We need the blade for a two-bladed folding propeller that turns clockwise seen from above. It lifts a crop-spraying drone.

It swings on a 10 mm steel bush, 33 mm from the shaft's axis, in a gap 8 mm high. Two 0.5 mm washers, 22 mm across, and a spring 0.8 mm high share that gap. The hub's end is 46 mm from the shaft, and a block between the two blades reaches 16.5 mm from it. The blade must fold 106 degrees each way.

The pair has to give 63 N at 2,900 rpm in hover and 145 N at 4,400 rpm for short peaks. The motor can hold 2.3 N m and peaks at 5 N m. Keep the tip within 420 mm of the shaft. Dust, rain and pesticide mist are normal. Quantity: 12,000 a year.

A tip radius of 381 mm with a thrust coefficient of 0.065 gives 0.065 × 1.225 × 48.3² × 0.762⁴ = 63 N at 2,900 rpm. The chord is widest, 60 mm, at 116 mm from the shaft, and tapers to a swept 4 mm tip. The blade angle falls from 14 to 7 degrees on the way out.

Twist, camber and taper suit a mould, and PA6-GF30 gives stiffness at low cost.

The root is a 30 mm disc round a 10.2 mm eye. It is 6.2 mm thick, what washers and spring leave, and clears the block by 1.5 mm. Fully folded, the neck still clears it by about 1 mm.

Bending rules the neck, which is 29 mm wide and 5.9 mm thick, with thinner edges. At peak, 72 N × 230 mm over about 132 mm³ is about 125 MPa before the blade's outward pull relieves it; hover gives less than half. That needs a strength and fatigue test. Both edges are 0.8 mm thick outboard, so the mould fills.

The part in CadQuery (millimetres):

```python
"""Blade CW. The origin is on the bush's axis, 33 mm from the shaft's, halfway up the root; the tip points to +x and the top to +z."""

import math
import cadquery as cq

BOTH = (1, -1)
BLADE_BOLT_R = 33
ROOT_D = 30
ROOT_T = 6.2
BUSH_D = 10
BUSH_PLAY = 0.2
BLADE_ROWS = [  # radius, leading edge, trailing edge, thickness, land at the edges, camber, angle, rise: a 30 inch propeller, thrust coefficient 0.065
    (34, 14.5, -14.5, 5.9, 5.4, 0, 0, 0), (44, 14.5, -14.5, 5.9, 5.2, 0, 0, 0), (56, 14.5, -15, 5.9, 4.4, 0, 2, 0), (74, 15, -22, 5.9, 2.2, 1, 9, -0.5), (94, 16, -35, 5.4, 0.8, 2.8, 13, -1),
    (116, 16, -44, 4.8, 0.8, 3.8, 14, -0.5), (145, 16, -42, 4.2, 0.8, 3.9, 13, 0.5), (185, 15, -36, 3.6, 0.8, 3.5, 11, 1.5), (230, 13, -30, 3, 0.8, 3, 9.2, 3),
    (275, 10, -25, 2.5, 0.8, 2.5, 8, 4.5), (315, 7, -21, 2.1, 0.8, 1.9, 7.3, 6.5), (348, 3, -17, 1.8, 0.8, 1.3, 7, 9), (369, -2, -14, 1.5, 0.8, 0.7, 7, 11.5), (381, -8, -12, 1.2, 0.8, 0.2, 7, 13.5)]


def aerofoil(hand, radius, lead, trail, thick, land, camber, angle, rise):
    """A cambered section with a land at both edges."""
    stations = ((0, 0, 0), (0.08, 0.55, 0.35), (0.2, 0.9, 0.72), (0.36, 1, 0.98), (0.6, 0.8, 0.92), (0.8, 0.46, 0.58), (1, 0, 0))  # shares of chord, thickness and camber
    skins = []
    for side in BOTH:
        points = []
        for s, full, arch in stations:
            y = lead + s * (trail - lead)
            z = rise + y * math.tan(math.radians(angle)) + arch * camber + side * (land + full * (thick - land)) / 2
            points.append(cq.Vector(radius - BLADE_BOLT_R, hand * y, z))
        skins.append(cq.Edge.makeSpline(points, parameters=[s for s, *_ in stations]))
    upper, lower = skins
    return cq.Wire.assembleEdges([
        upper,
        cq.Edge.makeLine(upper.endPoint(), lower.endPoint()),
        lower,
        cq.Edge.makeLine(lower.startPoint(), upper.startPoint()),
    ])


def blade(hand):
    # Blades are paired to 0.1 g, and each propeller is balanced before it is fitted
    wing = cq.Workplane(obj=cq.Solid.makeLoft([aerofoil(hand, *row) for row in BLADE_ROWS]))
    root = (
        cq.Workplane("XZ")
        .polyline([(0, -ROOT_T / 2), (-ROOT_D / 2 + 0.1, -ROOT_T / 2), (-ROOT_D / 2, 0), (-ROOT_D / 2 + 0.1, ROOT_T / 2), (0, ROOT_T / 2)])
        .close()
        .revolve(360, (0, 0, 0), (0, 1, 0))
    )
    bore = cq.Workplane("XY").circle((BUSH_D + BUSH_PLAY) / 2).extrude(ROOT_T, both=True)
    return wing.union(root).cut(bore)


result = blade(-1)
```
